A small spacecraft's electronics box needs a partition between its units and a bay where a cable band rolls to and fro. One is needed a year. Datum: middle of the box, partition's underside; x runs lengthwise.

- Long walls: 92 mm apart inside, with grooves 1 mm deep and 3.1 high from the datum up. End walls: 214 mm apart.
- M2.5 screws come through both long walls at x = -57, -20 and 98, 2.5 mm below the datum.
- Above: free up to 13 mm over the datum; nothing may catch the band.
- Below: a 0.33 kg battery on 6 mm spacers, M3 at x = -49 and -11, y = -33.75 and 37.75; a 0.12 kg wheel unit, M3 at (-100, 41) and (-66, 7).
- Three connectors, lengthwise across the box, at (103, -8), (95.6, -20) and (95.6, 10): shell 17 × 5 mm, M1.6 screws 21 mm apart. An M3 coaxial jack for 3 mm plate at (103, 14).
- Launch: 20 g.

The cable band decides the top: it must be flat, so all six M3 screws are countersunk from above and the three connectors are mounted from below, at the right end.

The plate is 3 mm thick, which the coaxial jack requires and which suits the grooves. It measures 213.6 × 93.8 mm, so its long edges sit 0.9 mm deep in the walls. At 20 g the battery pulls with 65 N. Taken at mid-span over the 38 mm between its screws, that gives 65 × 92/4 ÷ (38 × 3²/6) = 26 MPa, low for 6061.

The side screws need thread below the plate. Six lugs, 8 mm wide, 7 deep and 5 high, give each M2.5 screw 7 mm. Plate and lugs together are 8 mm high, so the part is milled from 8 mm plate with the lugs up, and there are no brackets to fit. The side threads and the countersinks follow in a jig.

CAD program (CadQuery, mm):

```python
"""Deck. Parts the electronics from the bay in which the harness rolls. Its top is flush wherever the harness goes; all that leads to the upper half plugs in at its right end."""

import cadquery as cq


def corners(x, y, centre=(0, 0)):
    return [(centre[0] + i * x, centre[1] + j * y) for i, j in ((-1, -1), (1, -1), (1, 1), (-1, 1))]


CLEAR = {1.6: 1.8, 2: 2.2, 2.5: 2.7, 3: 3.4, 4: 4.5}
SUNK = 2.24  # head of ISO 10642, in diameters
BOX_L = 226
BOX_W = 104
WALL = 6
IN_X, IN_Y = BOX_L / 2 - WALL, BOX_W / 2 - WALL
DECK_T = 3
DECK_GROOVE = 1
DECK_LUG = (8, 7, 5)
DECK_SCREWS_X = (-57, -20, 98)
DECK_SOCKETS, DECK_JACK_AT = [(103, -8), (95.6, -20), (95.6, 10)], (103, 14)  # through harness, deployer, stage; antenna
WHEEL_HOLES = [(-17, -17), (17, 17)]
WHEEL_Z_AT = (-83, 24)
CELL_L = 65
CELL_PITCH = 19
CELL_FRAME = 6.5
BATTERY_AT = (-30, 2)
BATTERY_HOLES = corners(CELL_PITCH, (CELL_L + CELL_FRAME) / 2, BATTERY_AT)
SOCKET_SHELL = (17, 5)
SOCKET_HOLES = [(-10.5, 0), (10.5, 0)]

WHEEL_Z_SCREWS = [(WHEEL_Z_AT[0] + x, WHEEL_Z_AT[1] - y) for x, y in WHEEL_HOLES]

wide, deep, high = DECK_LUG

plate = (
    cq.Workplane("XY")
    .box(2 * IN_X - 0.4, 2 * (IN_Y + DECK_GROOVE) - 0.2, DECK_T, centered=(True, True, False))
    .edges("|Z")
    .fillet(1)
)

lugs = (
    cq.Workplane("XY", origin=(0, 0, -high))
    .pushPoints([(x, side * (IN_Y - deep / 2)) for side in (-1, 1) for x in DECK_SCREWS_X])
    .box(wide, deep, high, centered=(True, True, False))
)
lug_bores = (
    cq.Workplane("XZ", origin=(0, 0, -high / 2))
    .pushPoints([(x, 0) for x in DECK_SCREWS_X])
    .circle(2.5 / 2)
    .extrude(IN_Y, both=True)
)

deck = plate.union(lugs).cut(lug_bores)

# Slot and two threads for each Nano-D socket
deck = (
    deck.faces(">Z")
    .workplane(origin=(0, 0, 0))
    .pushPoints(DECK_SOCKETS)
    .slot2D(SOCKET_SHELL[0] + 0.4, SOCKET_SHELL[1] + 0.4, 90)
    .cutThruAll()
    .faces(">Z")
    .workplane(origin=(0, 0, 0))
    .pushPoints([(x, y + along) for x, y in DECK_SOCKETS for along, _ in SOCKET_HOLES])
    .hole(1.6)
)

deck = (
    deck.faces(">Z")
    .workplane(origin=(0, 0, 0))
    .pushPoints([DECK_JACK_AT])
    .hole(3)
    .faces(">Z")
    .workplane(origin=(0, 0, 0))
    .pushPoints(BATTERY_HOLES + WHEEL_Z_SCREWS)
    .cskHole(CLEAR[3], SUNK * 3, 90)
)

result = deck
```
